A flat fan motor stands in a shallow ring on the floor of a robot vacuum cleaner. The ring centres it and keys it against turning, but nothing keeps it down when the robot is carried upside down or dropped. Design that piece.

Measure from the motor's axis and the top faces of two 5 mm bosses, 17 mm to its left and right, piloted for 2.3 mm screws (heads 4.4 x 1.9 mm). The motor is 24.4 mm across and its top is 6.0 mm above the bosses. On top is a bearing boss, 6.2 mm across and 1.4 mm high, with the turning shaft in it.

A fan wheel spins close above. Its underside is at 8.2 mm out to radius 14.6 mm, then falls to 4.6 mm at radius 20.4 mm. The motor weighs 21 g, and the fan wheel on its shaft 5 g. We build 200,000 a year.

There are only 2.2 mm between motor and fan wheel, so a strap with screws on top has no room. The clamp is a hat instead: it reaches down over the motor to the bosses, where the wheel leaves space for screw heads.

Its roof is 1.2 mm thick and lands on the motor as the ears reach their bosses, which leaves 1.0 mm under the wheel. A 6.4 mm hole lets the bearing boss through. The bore narrows from 24.8 mm at its mouth to 24.6 mm at the top, 0.1 mm clear of the motor all round, so the hat also steadies the motor's upper end.

Two ears, 1.8 mm thick, take the screws. The heads end 3.7 mm above the bosses, and the wheel's underside at their outer edge is over 5 mm up.

Even a knock of 100 times their weight makes only 26 N of the 26 g of motor and fan wheel, shared by two ears, so plain ABS will do. The walls have 1° of draft, and the mould parts under the ears.

The part in build123d (millimetres):

```python
"""Fan motor clamp. A hat that holds the fan motor down in its cradle; on the fan's axis, with z from the ground under the robot: the bosses' top faces are at z = 14."""

import math
from build123d import *

WALL = 1.6
DRAFT = 1.0
RIB_DRAFT = 0.6
SLIP = 0.1
LEAD = 0.3  # lead-in chamfer
CLEAR = 2.7
BOSS_D = 5.0
UNDER = 6
FLOOR = UNDER + WALL
FAN_Y = -45
FAN_MOTOR_D = 24.4
FAN_MOTOR_H = 12.4
SEAT_Z = 14  # top of the low bosses
CLAMP_SCREWS = [(s * 17, FAN_Y) for s in (-1, 1)]
EAR_T = 1.8
UP = (Align.CENTER, Align.CENTER, Align.MIN)
CUT = Mode.SUBTRACT


def lean(height, degrees=DRAFT):
    return abs(height) * math.tan(math.radians(degrees))


def pad(outline, start, end, draft=0.0, mode=Mode.ADD):
    """Extrudes an outline from one height to another; it narrows by the draft on the way."""
    with BuildPart() as prism:
        extrude(outline, amount=abs(end - start), dir=(0, 0, 1), taper=draft)
    upright = (prism.part.center().Z > 0) == (end > start)
    add(Pos(0, 0, start) * (prism.part if upright else prism.part.mirror(Plane.XY)), mode=mode)


def posts(spots, d, root, tip, draft=RIB_DRAFT, mode=Mode.ADD):
    """Round posts or cored holes, d across at the tip and wider at the root."""
    wide, height = d / 2 + lean(tip - root, draft), abs(tip - root)
    with Locations(*[(x, y, min(root, tip)) for x, y in spots]):
        if not draft:
            Cylinder(d / 2, height, align=UP, mode=mode)
        else:
            Cone(*((wide, d / 2) if tip > root else (d / 2, wide)), height, align=UP, mode=mode)


def holes(spots, d, mouth, end, lead=0.0):
    """Straight pin holes, with a lead-in at the mouth."""
    posts(spots, d, mouth, end, 0, CUT)
    if lead:
        posts(spots, d, mouth, mouth + math.copysign(lead, end - mouth), 45, CUT)


def ears(spots, toward, d=BOSS_D + 0.8):
    """Screw ears, each reaching from its hole to a point of the piece."""
    with BuildSketch() as plan:
        for spot, root in zip(spots, toward):
            SlotCenterPoint(((spot[0] + root[0]) / 2, (spot[1] + root[1]) / 2), spot, d)
    return plan.sketch


CENTRE = [(0, 0)]

r, top = FAN_MOTOR_D / 2 + SLIP, FLOOR + FAN_MOTOR_H
spots = [(x, 0) for x, _ in CLAMP_SCREWS]
with BuildPart() as clamp:
    pad(ears(spots[:1], spots[1:]), SEAT_Z, SEAT_Z + EAR_T)
    posts(CENTRE, 2 * (r + 1.2), SEAT_Z, top + 1.2, DRAFT)
    posts(CENTRE, 2 * r, SEAT_Z, top, DRAFT, CUT)
    holes(CENTRE, 6.4, top, top + 1.2, LEAD)
    holes(spots, CLEAR, SEAT_Z, SEAT_Z + EAR_T)

result = clamp.part
```
